- Carries one finger of an air gripper and slides 4 mm radially.
- Datum: on the sole, under the finger seat's inner end; x outward, z up.
- Finger: seat 8 h9 wide, 20 mm long, at z 23; M4 screws at x 4.5 and 15.5, 8 mm deep; 2 mm cross key at x 10.
- Guide: anodised T-slot, 8.015 mm wide, with foot room 14.475 mm wide and 6.015 mm high.
- Drive: a T-hook leaning 35° inward as it rises. Its pulling face passes x −4, z 11; head 2.95 × 7.5 mm, web 3.5 mm, 2.5 mm free behind the face. It is lowered into the jaw at assembly.
- Rubber cover: grips the jaw at z 18 to 20; a shut fold needs 1.5 mm at the inner end, z 14 to 18. Its collar stands beyond x 19, up to z 1.
- Load: 126 N radially, 30 mm above the seat.
- Dust and coolant mist; 4,500 a year.

The jaw rubs in the slot and on the hook under a tilting load, so it needs a hard skin over a tough core. It is milled from 16MnCr5 flat bar, case hardened below the finger threads, ground where it slides and nickel plated against mist.

The foot is 14 mm wide and 5.97 mm high, the upright 7.97 mm wide. Plating adds 0.01 mm, which leaves 0.035 mm of play. A 7.4 mm waist above the foot lets the grinding wheel run out.

The sloping groove is 3 mm deep, with lips 2.2 mm thick round a 4 mm throat. The throat flares at its upper mouth so that the hook's web finds its way in.

Beside the groove the upright is down to 12.8 × 7.4 mm: 126 N × 47 mm / 203 mm³ = 29 MPa.

For the cover there is a neck 18 × 7 mm, rounded about the M4 holes, which keeps 1.5 mm of steel outside the threads. Below 6.5 mm the outer end stops at x 16, clear of the collar.

The model, in build123d:

```python
"""Jaw."""

import math
from build123d import *

EDGE = 0.3  # general chamfer
SEAM_EDGE = 0.2
DRILL_POINT = 140
TAP_DRILL = {2.5: 2.05, 4: 3.3, 5: 4.2}
CYLINDER_H = 19
SOCKET_DEPTH = 8
SLOT_FLOOR = 21
JAW_W, JAW_L, JAW_H = 8, 20, 23  # the width is h9 once plated, and locates the finger
JAW_OPEN_R = 12
JAW_PLAY = 0.03  # ground off the width and the foot's height
PAD_EDGE = 0.5
FINGER_THREAD, FINGER_PITCH = 4, 11
FINGER_TAPPED, FINGER_DRILLED = 8, 10
KEY_W, KEY_DEPTH = 2.02, 2  # cross slot for the finger's key, 2 H9 once plated
NECK_D, NECK_W, NECK_Z = 7, 2, 18  # groove for the cover's window, its ends round about the finger holes
FOLD_ROOM, FOLD_ROOM_H, FOLD_ROOM_CORNER = 1.5, 4, 2  # under the neck the inner end is set back, for the cover's shut fold
FOOT_W, FOOT_H, FOOT_NOSE, FOOT_END = 14, 6, 2.5, 16
OVERHANG_Z = 6.5  # the outer end clears the cover's collar
JAW_CORNER = 0.6
WAIST_W = 7.4  # between the run-outs for the grinding wheel
WEDGE_ANGLE = 35
HOOK_R = 8  # radius of the pulling face at the top of the wedge
HOOK_T = 3
GROOVE_W, THROAT_W, LIP_T = 8.5, 4, 2.2
FLARE_ANGLE, FLARE_AT = 20, 7  # lead-in of the throat, and how far down the slope it ends
STEM_L = 15
HEAD_H = 9
SLOPE = math.tan(math.radians(WEDGE_ANGLE))
PISTON_Z = CYLINDER_H + SOCKET_DEPTH
WEDGE_Z = PISTON_Z
WEDGE_H = STEM_L + HEAD_H
JAW_Z = CYLINDER_H + SLOT_FLOOR
JAW_RAMP = (HOOK_R - JAW_OPEN_R, 0, WEDGE_Z + WEDGE_H - JAW_Z)  # a point of the pulling face, from the jaw's origin
FINGER_HOLES = ((JAW_L - FINGER_PITCH) / 2, (JAW_L + FINGER_PITCH) / 2)


def point_length(d, point=DRILL_POINT):
    return d / 2 / math.tan(math.radians(point / 2))


def ramp_plane(point):
    """Square to a hook's slope: x across the jaw, y outward from the pulling face, z up the slope."""
    return Plane(origin=point, x_dir=(0, -1, 0), z_dir=(-SLOPE, 0, 1))


def turned(*outline):
    """A solid of revolution from (radius, z) corners."""
    with BuildPart() as solid:
        with BuildSketch(Plane.XZ):
            with BuildLine():
                Polyline(*outline, close=True)
            make_face()
        revolve(axis=Axis.Z)
    return solid.part


def finished(d, depth, drill_d, drill_depth, edge=SEAM_EDGE):
    """A tapped or reamed hole below z = 0, with its countersink and the drilling beyond it."""
    return turned((0, 0), (d / 2 + edge, 0), (d / 2, -edge), (d / 2, -depth), (drill_d / 2, -depth),
                  (drill_d / 2, -drill_depth), (0, -drill_depth - point_length(drill_d)))


def both_sides(half):
    return [*half, *[(x, -y) for x, y in reversed(half)]]


width, foot_h = JAW_W - JAW_PLAY, FOOT_H - JAW_PLAY
with BuildPart() as jaw:
    # upright with the finger pad
    with BuildSketch(Plane.XY.offset(foot_h)):
        Rectangle(JAW_L, width, align=(Align.MIN, Align.CENTER))
        fillet(vertices(), JAW_CORNER)
    extrude(amount=JAW_H - foot_h)
    chamfer(faces().sort_by(Axis.Z)[-1].edges(), PAD_EDGE)
    with BuildSketch(Plane.XZ):
        with Locations((JAW_L / 2, JAW_H)):
            Rectangle(KEY_W, 2 * KEY_DEPTH)
            RegularPolygon(KEY_W / 2 + PAD_EDGE, 4)
    extrude(amount=JAW_W, both=True, mode=Mode.SUBTRACT)
    with BuildSketch(Plane.XY.offset(NECK_Z)):
        with Locations((JAW_L / 2, 0)):
            Rectangle(JAW_L + 1, JAW_W + 1)
            SlotCenterToCenter(FINGER_PITCH, NECK_D, mode=Mode.SUBTRACT)
    extrude(amount=NECK_W, mode=Mode.SUBTRACT)
    with BuildSketch(Plane.XY.offset(NECK_Z)):
        Rectangle(FOLD_ROOM + FOLD_ROOM_CORNER, JAW_W, align=(Align.MIN, Align.CENTER))
        with Locations((FOLD_ROOM, 0)):
            RectangleRounded(JAW_L, width, FOLD_ROOM_CORNER, align=(Align.MIN, Align.CENTER), mode=Mode.SUBTRACT)
    extrude(amount=-FOLD_ROOM_H, mode=Mode.SUBTRACT)
    with Locations(*[(x, 0, JAW_H) for x in FINGER_HOLES]):
        add(finished(FINGER_THREAD, FINGER_TAPPED, TAP_DRILL[FINGER_THREAD], FINGER_DRILLED, edge=EDGE), mode=Mode.SUBTRACT)
    with BuildSketch(Plane.XY.offset(foot_h)):
        Rectangle(JAW_L, JAW_W, align=(Align.MIN, Align.CENTER))
        Rectangle(JAW_L, WAIST_W, align=(Align.MIN, Align.CENTER), mode=Mode.SUBTRACT)
    extrude(amount=NECK_W, mode=Mode.SUBTRACT)
    with Locations((FOOT_END, 0, 0)):
        Box(JAW_L, JAW_W, OVERHANG_Z, align=(Align.MIN, Align.CENTER, Align.MIN), mode=Mode.SUBTRACT)
    # T-foot, its corners rounded to lead into the slot
    with BuildSketch():
        with Locations((-FOOT_NOSE, 0)):
            RectangleRounded(FOOT_NOSE + FOOT_END, FOOT_W, JAW_CORNER, align=(Align.MIN, Align.CENTER))
    extrude(amount=foot_h)
    # sloping T-groove, and the face of its lips
    with BuildSketch(ramp_plane(JAW_RAMP)):
        Rectangle(GROOVE_W, HOOK_T, align=(Align.CENTER, Align.MIN))
        Rectangle(THROAT_W, LIP_T, align=(Align.CENTER, Align.MAX))
        with Locations((0, -LIP_T)):
            Rectangle(FOOT_W + 1, FOOT_H, align=(Align.CENTER, Align.MAX))
    extrude(amount=-JAW_H, mode=Mode.SUBTRACT)
    # the throat flares toward its upper mouth, where the hook's web enters
    ramp, flare = ramp_plane(JAW_RAMP), FLARE_AT * math.tan(math.radians(FLARE_ANGLE))
    with BuildSketch(Plane(origin=JAW_RAMP, x_dir=ramp.z_dir, z_dir=-ramp.y_dir)):
        Polygon(*both_sides([(0, THROAT_W / 2 + flare), (-FLARE_AT, THROAT_W / 2)]), align=None)
    extrude(amount=LIP_T, mode=Mode.SUBTRACT)

result = jaw.part
```
